At the foot of each high-voltage coil, three winding ends have to be brought out to flexible leads, which run to the tap board. This part makes the connection between one winding end and its lead. It carries 32 A continuously, in a coil that runs at up to about 165 °C.

The winding end is a bare copper strip, 6.7 mm high and 3.35 mm thick, laid round the coil. Take its outer face as y = 0 and its lower edge as z = 0. The neighbouring end is 34 mm away round the coil. The lead, 16 mm² of stranded copper, arrives square to the coil's surface, and its joint should be about 30 mm out from the strip, clear of the winding's insulation. There is room for 40 mm outward and 10 mm below the strip.

Both joints are made for life, the winding's before the coil is impregnated and the lead's after. We use 2,700 a year.

Two permanent joints at right angles to each other call for a small copper angle, brazed at both ends. I bend it from 15 × 2 mm strip of ETP copper, which conducts well and takes the braze bare.

The foot lies flat on the winding end. Its flat part is 7 mm high, so it covers the whole 6.7 mm of the strip, and the 15 mm width gives about 100 mm² of brazed lap. The bend has an inside radius of 2 mm and takes up 4 mm, all of it below the strip; otherwise the curve would hold the foot off the joint.

The other leg stands 30 mm out from the coil and takes the lead at its tip, away from the insulation. A width of 15 mm leaves about 19 mm to the next tab.

The section is 30 mm², so 32 A makes 1.1 A/mm², less than the 1.4 A/mm² in the winding strip itself. The edges are rounded in the barrel.

The model, in CadQuery:

```python
"""HV tab. Its foot laps the turn to which it is brazed.

Here z = 0 is the strip's outer face, and +z points out from the coil; +y points up, and the strip's lower edge is at y = 4.
"""

import cadquery as cq

TAB_L = 30
TAB_W = 15
TAB_T = 2
TAB_LAP = 7
TAB_BEND = 2 * TAB_T
foot = TAB_BEND + TAB_LAP
upright = TAB_L
width = TAB_W
thickness = TAB_T
radius = TAB_T

piece = (
    cq.Workplane("YZ")
    .polyline([
        (0, 0),
        (foot, 0),
        (foot, thickness),
        (thickness, thickness),
        (thickness, upright),
        (0, upright),
    ])
    .close()
    .extrude(width / 2, both=True)
    .edges(cq.selectors.NearestToPointSelector((0, thickness, thickness)))
    .fillet(radius)
    .edges(cq.selectors.NearestToPointSelector((0, 0, 0)))
    .fillet(radius + thickness)
)

result = piece
```
